- One of two side plates that carry a model aircraft's motor mount forward to its wing spar.
- Datum: motor axis, at the rear face of a 3 mm firewall.
- The firewall's opening is 20 mm wide and 23 high, widened to 24.3 over the middle 6.3 mm of its height; these two side notches take the plates.
- The spar, a 6 mm tube, crosses 16 mm forward and 1.2 mm below the axis. It is pushed through last.
- Room: a foam tunnel, 24.7 mm wide and 25 high at the firewall, narrowing to 24 x 17.6 at 40 mm forward. An 18 mm gap must stay between the plates for the motor's plug.
- Both together: 7 N thrust, 0.078 N m torque.
- 12,000 a year.

The tunnel is 24 mm wide and the plug needs 18, so each plate can be 3 mm thick. Plywood of that thickness glues well to the firewall, and the laser cuts it without a tool.

A tab 6 mm high and 3 deep enters the firewall's notch. Ahead of it the plate steps out to 15 mm high, and the shoulders take the thrust over 2 of their 3 mm of thickness. It ends 28 mm forward, with 4 mm corners that help it into the tunnel.

The spar's hole is 6.3 mm, so the tube slides in and is then glued. It leaves 3.15 mm of wood below and 8.85 mm ahead. Half the thrust bears on the tube with 3.5 / (6 × 3) = 0.19 MPa, and the torque adds about 4 N up or down. Hard landings load it more and need a test.

The model, in build123d:

```python
"""Cheek. Flat: x runs forward from the firewall's rear face, y up from the motor axis. The main spar passes through it and pins the motor mount.

MOTOR_Z and SPAR_Z are heights in the aircraft; only their difference counts here.
"""

from build123d import *

PLY = 3
MOTOR_Z = 23
SPAR_Y = 16
SPAR_Z = 21.8
SPAR_D = 6
CHEEK_L = 28
CHEEK_H = 15
CHEEK_TAB = 6
PLY_PLAY = 0.3


def outline(points, plane=Plane.XY, radius=0):
    """A polygon on a plane, facing the way the plane does."""
    turn = sum(a[0] * b[1] - b[0] * a[1] for a, b in zip(points, [*points[1:], points[0]]))
    with BuildSketch(plane) as sketch:
        Polygon(*(points if turn > 0 else points[::-1]), align=None)
        if radius:
            fillet(sketch.vertices(), radius)
    return sketch.sketch


tab, half = CHEEK_TAB / 2, CHEEK_H / 2
with BuildPart() as cheek:
    with BuildSketch() as shape:
        add(outline([(0, tab), (0, -tab), (PLY, -tab), (PLY, -half), (CHEEK_L, -half), (CHEEK_L, half), (PLY, half), (PLY, tab)]))
        fillet(shape.vertices().group_by(Axis.X)[-1], 4)
        with Locations((SPAR_Y, SPAR_Z - MOTOR_Z)):
            Circle((SPAR_D + PLY_PLAY) / 2, mode=Mode.SUBTRACT)
    extrude(amount=PLY)

result = cheek.part
```
